- This part joins a frameless motor's rotor to a reducer's input in a hollow robot joint: 3,000 rpm, 0.5 N m from motor or brake, both ways.
- Distances run rearward from the end face of the reducer's input shaft.
- Input shaft: Ø27, bore 14, six M3 threads 5 deep on a 20.5 mm circle. The reducer's casing ends at −6.5.
- Rotor: bore 33, from −3 to 11, bonded.
- Rear bearing: 30 × 42 × 7, from 15 to 22. The reducer's own bearings fix the shaft lengthwise.
- Brake disc: bore 30.1 with two flats 28.8 apart, from 24 to 30.5.
- Encoder hub: its Ø26.46 spigot enters the shaft's rear end, from 24.6 to 35.1.
- A Ø12 tube passes along the axis.
- Quantity: 450 a year.

Five neighbours must run true on one axis, so a single turned and ground piece carries them all. A cup 5 deep centres on the input shaft, and a 4 mm web takes six M3 × 8 screws. Their heads reach out to Ø26.0, so the Ø26.5 rear bore lets them in and also seats the encoder hub.

A Ø37 shoulder, 2 mm thick, sets the rotor's place on its Ø32.97 seat. The journal is Ø29.96. The step before it ends 0.5 short of the bearing, so that the bearing doesn't fight the reducer's for the shaft's position.

Two flats, 28.7 apart, drive the brake disc. Only 1.1 mm of wall is left there. Torsion is slight, 500 / (2 × 598 × 1.1) = 0.4 MPa, but the disc knocks on the flats at each reversal. That decides for 42CrMo4 rather than aluminium.

The part in build123d (millimetres):

```python
"""Small rotor shaft. z points forward, to the reducer; the end face of the reducer's input shaft lies at z = -1.5."""

import math
from types import SimpleNamespace
from build123d import *

FIT = 0.04  # play of pilots and bearing seats; bearing rings, encoder hubs and encoder rings are set in a retaining compound that lets go again
ROTOR_BOND = 0.03
FLOAT = 0.5
LEAD = 0.5  # lead-in chamfers
GAP = 2  # between a housing's nose and the next link, filled by the slide ring
PLATE_T = 8.5
CAP_SEAM = 0.2
RING_T = 2.5
AIR = 0.6
BOARD_T = 1.6
CABLE_PLATE_T = 1
BOARD_SPACER = 3
RING_HUB = 6  # of the encoder ring on the output tube
CLEAR = {3: 3.4, 4: 4.5, 5: 5.5, 6: 6.6, 8: 9, 10: 11}  # ISO 273 medium


def joint_sizes(**sizes):
    """A joint's sizes, with the levels of its stack worked out from the output down to the cap."""
    j = SimpleNamespace(**sizes)
    j.reach = j.nose + GAP
    j.seat = j.output - j.gear_out
    j.input = j.output + 1 - j.gear_length
    j.stack_top = j.seat - j.gear_depth - 1 - j.winding
    j.rotor_top = j.stack_top + 2
    j.plate = j.stack_top - j.stack - j.winding - 1.5
    j.brake = j.plate - PLATE_T
    j.brake_end = j.brake - j.brake_t
    j.shaft_end = j.brake_end - AIR
    j.rings = j.shaft_end - RING_T
    j.steady = j.rings + RING_HUB + FLOAT
    j.tube_bore = j.tube_stock - 2 * j.tube_wall
    j.cable_plate = j.brake - j.low_post
    j.board = j.cable_plate - CABLE_PLATE_T - BOARD_SPACER
    j.cap = j.board - BOARD_T - j.high_post
    j.back = j.cap + CAP_SEAM
    j.gear_thread = j.gear_screw - j.gear_flange + 2
    j.hub_bore = j.input_circle + 6
    j.tube_hub = j.tube_d + 6
    j.posts = [(k + 0.5) * 360 / j.post_count for k in range(j.post_count)]
    j.radials = [(k + 0.5) * 360 / j.radial_count for k in range(j.radial_count)]
    return j


SMALL = joint_sizes(
    name="Small", d=78, nose=52, socket=48, socket_d=76, output=50,
    spigot_d=64, spigot=8, spigot_wall=5.5, radial_m=3, radial_count=8, radial_at=4.4, radial_length=10,
    gear_size=14, gear_d=70, gear_flange=7, gear_circle=64, gear_count=8, gear_m=3, gear_screw=12,
    gear_body=54, gear_depth=26, gear_out=19, gear_length=52.5, gear_bore=14, gear_shaft=18,
    output_d=45, output_circle=34, output_screw=8, input_d=27, input_circle=20.5,
    stator_d=60, stack=10, winding=4.5, stator_bore=43, stator_rim=1.8, rotor_bore=33,
    room_d=71, plate_circle=65, plate_screws=(35, 155, 270), bearing_d=42, journal=30,
    brake_d=53, brake_t=11, brake_circle=47.5, brake_screw=20, disc_d=40, flats=28.7, ring_seat=28.5, ring_d=37,
    tube_d=12, tube_stock=12.7, tube_wall=1.2, bush=(8, 10, 5.5, 15, 1), steady_size=6801, steady_d=21, steady_w=5,
    post_count=3, post_circle=59.5, low_post=18, high_post=12,
    board_d=69, board_hole=10, board_way=(32, 11), way_x=33.2, way_w=12, plug_way=9, lead=1.6, lead_way=9, lead_at=28,
    harness=3.2, core=1.3, signal=1.5, signal_poles=5, side_tie=(31.5, -1.5),
    plug_h=1, plug_mouth=4.2, plug_l=1, plus_pin=1,  # Pico-Lock
    plugs=dict(tube=(-17.5, 0), socket=(14.5, 0), tube_signal=(-7.5, 8.2), socket_signal=(22, -18.7), outlet=(-21.2, 19),
               motor=(0, -18), brake=(9, -27), encoder=(-11, -26), thermistor=(-19.3, -21.5)),
    nominal=10, rated=14, peak=36)
DOWN = (Align.CENTER, Align.CENTER, Align.MAX)


def sin(degrees):
    return math.sin(math.radians(degrees))


def cos(degrees):
    return math.cos(math.radians(degrees))


def polar(diameter, angles):
    """Points on a bolt circle."""
    return [(diameter / 2 * cos(a), diameter / 2 * sin(a)) for a in angles]


def evenly(count, start=0):
    return [start + k * 360 / count for k in range(count)]


def chamfered(corners):
    """A turned section from corners (diameter, z) or (diameter, z, chamfer), as points (radius, z)."""
    points = []
    for k, (d, z, *size) in enumerate(corners):
        here = Vector(d / 2, z)
        for other in (corners[k - 1], corners[(k + 1) % len(corners)]) if size else ():
            end = here + (Vector(other[0] / 2, other[1]) - here).normalized() * size[0]
            points.append((end.X, end.Y))
        points += [] if size else [(d / 2, z)]
    return points


def turned(corners):
    """A section revolved about z."""
    with BuildPart() as blank:
        with BuildSketch(Plane.XZ):
            Polygon(*chamfered(corners), align=None)
        revolve(axis=Axis.Z)
    return blank.part


def shaft_section(j, stock=0):
    """The rotor shaft: a cup on the reducer's input shaft, with seats for rotor, bearing, brake disc and encoder hub."""
    top, floor, journal, seat = j.rotor_top + 2, j.input - 4, j.journal - FIT + stock, j.rotor_bore - ROTOR_BOND
    return [(j.gear_bore, j.input), (j.input_d + FIT, j.input), (j.input_d + FIT, top, LEAD), (j.rotor_bore + 4, top, 0.3),
            (j.rotor_bore + 4, j.rotor_top), (seat, j.rotor_top), (seat, j.plate + FLOAT, 0.1), (journal, j.plate + FLOAT),
            (journal, j.shaft_end, 0.3), (j.hub_bore, j.shaft_end, 0.3), (j.hub_bore, floor), (j.gear_bore, floor)]


def input_screws(j):
    return polar(j.input_circle, evenly(6))


j = SMALL

with BuildPart() as part:
    add(turned(shaft_section(j)))
    with Locations(*[(x, y, j.input) for x, y in input_screws(j)]):
        Cylinder(CLEAR[3] / 2, 4, align=DOWN, mode=Mode.SUBTRACT)
    with Locations(*[(0, side * (j.flats / 2 + 5), j.brake) for side in (1, -1)]):  # flats that drive the brake disc
        Box(j.journal, 10, j.brake - j.shaft_end, align=DOWN, mode=Mode.SUBTRACT)

result = part.part
```
